A robot's forearm hangs on one cross roller bearing, held in a round collar on the elbow. This part closes the collar at the front.

Datum: the collar's front face.

- Collar: Ø129 mm outside. Sixteen M4 screws on Ø119 come from the front, through this part and the collar, into the elbow.
- Bearing: 70 × 100 × 13, standing 4 proud of the datum. Its outer ring is split across its width and must be pressed shut; its width may be 0.1 under size. The inner ring turns and must not be touched.
- Oil seal: 80 × 100 × 7, on the forearm's Ø80 neck.
- The neck's wider part turns 15.3 in front of the datum.
- A Ø4 gauge pin enters from the side, 7 in front of the datum and midway between two screws.
- The load bends the joint with about 350 N m at rest.
- Grinding dust; 300 a year.

To press the split ring shut, the part must touch the bearing and nothing else. I bore its seat 3.8 mm deep over a ring that stands 4 proud, which leaves 0.2 open at the collar; flange sealant fills this gap against the dust. Even a bearing 0.1 narrow is still clamped.

A web 3 mm thick, bored to Ø91, bears on the outer ring and stays off the inner one. The screws pull outside the ring and try to bend this web, so I choose C45 steel, three times as stiff as aluminium. The bending load adds about 4 × 350 / (16 × 0.119) = 740 N to the worst screw, little for an M4.

In front of the web the oil seal has its seat, Ø100 and 7 deep. The part ends 14 mm from the collar, so a 1.3 mm slot remains before the neck; an oiled felt ring, 80 × 91 × 1.5, is squeezed into it and keeps the dust off the seal. The screw heads are sunk in narrow Ø7.5 counterbores, because the rim is slim there.

It is turned from bar and drilled; the gauge hole is 5 deep.

The part in CadQuery (millimetres):

```python
"""Bearing retainer. Bears on the split outer ring of axis 4's bearing and stands clear of the collar, so that its screws press the ring shut. It holds the oil seal.
z points to the front; z = 0 lies 36.5 behind the collar's front face."""

import math
import cadquery as cq

FIT = 0.04
LEAD_IN = 0.6
NIP = 0.2  # left open beside a clamped bearing ring, whose width may be 0.1 under size
CLEAR = {3: 3.4, 4: 4.5, 5: 5.5, 6: 6.6, 8: 9, 10: 11, 12: 13.5}
NARROW_SINK = (7.5, 4.5)  # across and deep, for an M4 head in a narrow rim
MARK_D, MARK_DEPTH = 4, 5  # a pair of holes across each joint takes a two-pin gauge at the axis's zero
CROSS_ROLLER_4 = (70, 100, 13)
OUTPUT_SEAL_4 = (80, 100, 7)
COLLAR_D, COLLAR_END, RETAINER_END = 129, 36.5, 50.5
ROLLER_4_AT = 27.5
ROLLER_4_LIP = 91
COLLAR_CIRCLE = 119
COLLAR_SCREWS = 16

COLLAR_START = 180 / COLLAR_SCREWS
ROLLER_4_END, SEAL_4_AT = ROLLER_4_AT + CROSS_ROLLER_4[2], RETAINER_END - OUTPUT_SEAL_4[2]
RETAINER_START = COLLAR_END + NIP

outer_r = COLLAR_D / 2
roller_r = (CROSS_ROLLER_4[1] + FIT) / 2
lip_r = ROLLER_4_LIP / 2
seal_r = OUTPUT_SEAL_4[1] / 2

# (radius, z) points of the outside, then of the bore from the front back
profile = [
    (outer_r - LEAD_IN, RETAINER_START),
    (outer_r, RETAINER_START + LEAD_IN),
    (outer_r, RETAINER_END - LEAD_IN),
    (outer_r - LEAD_IN, RETAINER_END),
    (seal_r + LEAD_IN, RETAINER_END),
    (seal_r, RETAINER_END - LEAD_IN),
    (seal_r, SEAL_4_AT),
    (lip_r + LEAD_IN, SEAL_4_AT),
    (lip_r, SEAL_4_AT - LEAD_IN),
    (lip_r, ROLLER_4_END + LEAD_IN),
    (lip_r + LEAD_IN, ROLLER_4_END),
    (roller_r, ROLLER_4_END),
    (roller_r, RETAINER_START + LEAD_IN),
    (roller_r + LEAD_IN, RETAINER_START),
]
retainer = cq.Workplane("XZ").polyline(profile).close().revolve(360, (0, 0, 0), (0, 1, 0))

# For M4 screws whose heads lie under the face of a narrow rim.
retainer = (
    retainer.faces(">Z")
    .workplane(origin=(0, 0, RETAINER_END))
    .polarArray(COLLAR_CIRCLE / 2, COLLAR_START, 360, COLLAR_SCREWS)
    .cboreHole(CLEAR[4], *NARROW_SINK)
)

# A mastering hole, drilled in a jig from the +Y side.
mark_r, mark_end = MARK_D / 2, outer_r - MARK_DEPTH
mark = (
    cq.Workplane("XY", origin=(0, 0, SEAL_4_AT))
    .polyline([
        (0, outer_r + 2),
        (mark_r, outer_r + 2),
        (mark_r, mark_end),
        (0, mark_end - mark_r / math.tan(math.radians(59))),
    ])
    .close()
    .revolve(360, (0, 0, 0), (0, 1, 0))
)

result = retainer.cut(mark)
```
